Two pawls, joined to each other, lock a hand truck's folding stays, and they turn through 28 degrees on this pin. From the truck's middle, the stays' 3 mm end plates have their inner faces at 141 mm on both sides, and the 3 mm pawls theirs at 136.5 mm; against the right-hand pawl's inner face sits a coil spring that needs 9.2 mm of pin. Fixed plates at 149 mm pass the pin's ends, and the whole gear can float 1 mm sideways. The pin goes in last, from one side, and must come out again for repair; a jolt loads each pawl with 100 N, and the yearly number is 3,000.

Since the pin goes in last and must come out, it can't be welded, or headed at both ends. It is a 6 mm bright S235 bar held by two E-clips.

The clips sit round the right-hand pawl and its spring, in grooves that start 126.6 and 139.8 mm from the middle. This leaves the pawl 0.3 mm of play and keeps the spring beside it. The outer clip is also trapped inside the end plate, so the pin can't walk out that way. Each groove is 0.8 mm wide and 4 mm in diameter.

The inner groove is the weakest place. Pawl and plate are 4.5 mm apart, centre to centre, so 100 N on each pawl gives 450 N mm there, or 72 MPa.

At 292 mm long, the pin passes both plates by 2 mm and clears the fixed ones by 3. The ends are chamfered for entry, and the pin is zinc plated.

The part in OpenSCAD (millimetres):

```openscad
// Keeper pin.

$fn = 96;

PLATE = 3;
BAR_CHAMFER = 1;
STAY_W = 25;
STAY_Y = 128.5;
STAY_OUT = STAY_Y + STAY_W / 2;
KEEPER_D = 6;
PAWL_Y = STAY_OUT - PLATE - 1.5;
KEEPER_WIRE = 1;
KEEPER_COILS = 6;
KEEPER_PITCH = 1.2;
// DIN 6799 4
E_GROOVE = 4;
E_T = 0.7;

TIE_END = STAY_OUT + PLATE + 2;
KEEPER_SPRING_Y = PAWL_Y - KEEPER_WIRE - KEEPER_COILS * KEEPER_PITCH;
E_CLIPS = [KEEPER_SPRING_Y - KEEPER_WIRE - E_T, PAWL_Y + PLATE + 0.3]; // they hold the spring and one pawl between them

module groove() {
    linear_extrude(E_T + 0.1)
        difference() {
            circle(r = KEEPER_D);
            circle(d = E_GROOVE);
        }
}

module pin() {
    difference() {
        hull() {
            cylinder(d = KEEPER_D, h = 2 * (TIE_END - BAR_CHAMFER), center = true);
            cylinder(d = KEEPER_D - 2 * BAR_CHAMFER, h = 2 * TIE_END, center = true);
        }
        for (z = E_CLIPS)
            translate([0, 0, z])
                groove();
    }
}

pin();
```
